- Hollow rod that lifts a pallet stop and houses its shock absorber. Datum: the lower end face, on the piston.
- Piston below: boss with M26 x 1.5 outside thread, 10 high.
- A soft bumper ring lies round the foot. Its lip has a 30.4 bore and is 1.3 high; the rod must trap it.
- Absorber: 21.9 mm case, stands at height 10; its 25 mm dial begins at 82.5. It pushes piston and head apart with up to 1,870 N.
- Head: seats at 70, with an M28 x 1 thread through a 12 mm floor.
- Slides in a 32 mm bushing and a lip seal, which are passed over its upper end.
- Blow of 1,000 N sideways at height 134.7; bushing centre then at 15.5, piston guide at -19.
- Dust and oil mist; 3,000 a year.

The absorber sets the bore at 22 mm and the bushing sets the outside at 32 mm. The rod is turned from thick-walled C45 tube, which saves drilling out a solid bar. It is then ground and hard chromed for the seal and the dust.

Both ends are weakened by thread reliefs. Under the M28 thread the neck is 26.6 mm over the 22 mm bore: 1,000 N × 64.7 mm / 983 mm³ = 66 MPa. Above the inner M26 thread the relief is 26.4 mm, and the stress there is 65 MPa. The absorber's push adds up to 11 MPa of tension. C45 carries that easily.

The foot is stepped to 30 mm for 1.5 mm of height, so that the full diameter overhangs the bumper's lip. The upper shoulder has a slim lead, 0.7 by 1.8 mm, which spares the seal as it slides on. The rod ends at 82, just short of the dial.

The model, in build123d:

```python
"""Piston rod."""

from build123d import *

ROD_D = 32
RUN = 0.05  # play of running fits, taken off the shaft
LEAD = 0.5
BOSS_M = 26
ROD_L, ROD_SHOULDER, ROD_BORE = 82, 70, 22
NOSE_M = 28
NOSE_NECK_D = 26.6
NOSE_NECK_L = 2
ROD_THREAD_L, ROD_RELIEF_D, ROD_RELIEF_L = 10, 26.4, 3
ROD_LEAD_R, ROD_LEAD_L = 0.7, 1.8
ROD_STEP_D, ROD_STEP_H = 30, 1.5  # traps the upper bumper's lip on the piston


def outline(points, plane=Plane.XY):
    """A closed sketch through corners (x, y) or (x, y, radius)."""
    corners = [p[:2] for p in points]
    if sum(a[0] * b[1] - a[1] * b[0] for a, b in zip(corners, corners[1:] + corners[:1])) < 0:
        corners.reverse()
    with BuildSketch(plane) as sketch:
        Polygon(*corners, align=None)
        for x, y, radius in (p for p in points if len(p) > 2 and p[2]):
            fillet(sketch.vertices().sort_by_distance((x, y, 0))[0], radius)
    return sketch.sketch


def half_section(points):
    """The (r, z) outline of a round piece."""
    return outline(points, Plane.XZ)


r, m, neck, bore = (ROD_D - RUN) / 2, NOSE_M / 2, NOSE_NECK_D / 2, ROD_BORE / 2
step, relief_top = ROD_STEP_D / 2, ROD_THREAD_L + ROD_RELIEF_L
with BuildPart() as rod:
    revolve(half_section([(BOSS_M / 2, 0), (step, 0), (step, ROD_STEP_H), (r, ROD_STEP_H), (r, ROD_SHOULDER - ROD_LEAD_L),
                          (r - ROD_LEAD_R, ROD_SHOULDER), (neck, ROD_SHOULDER), (neck, ROD_SHOULDER + NOSE_NECK_L),
                          (m, ROD_SHOULDER + NOSE_NECK_L), (m, ROD_L - m + neck), (neck, ROD_L), (bore + LEAD, ROD_L),
                          (bore, ROD_L - LEAD), (bore, relief_top), (ROD_RELIEF_D / 2, relief_top),
                          (ROD_RELIEF_D / 2, ROD_THREAD_L), (BOSS_M / 2, ROD_THREAD_L)]), Axis.Z)

result = rod.part
```
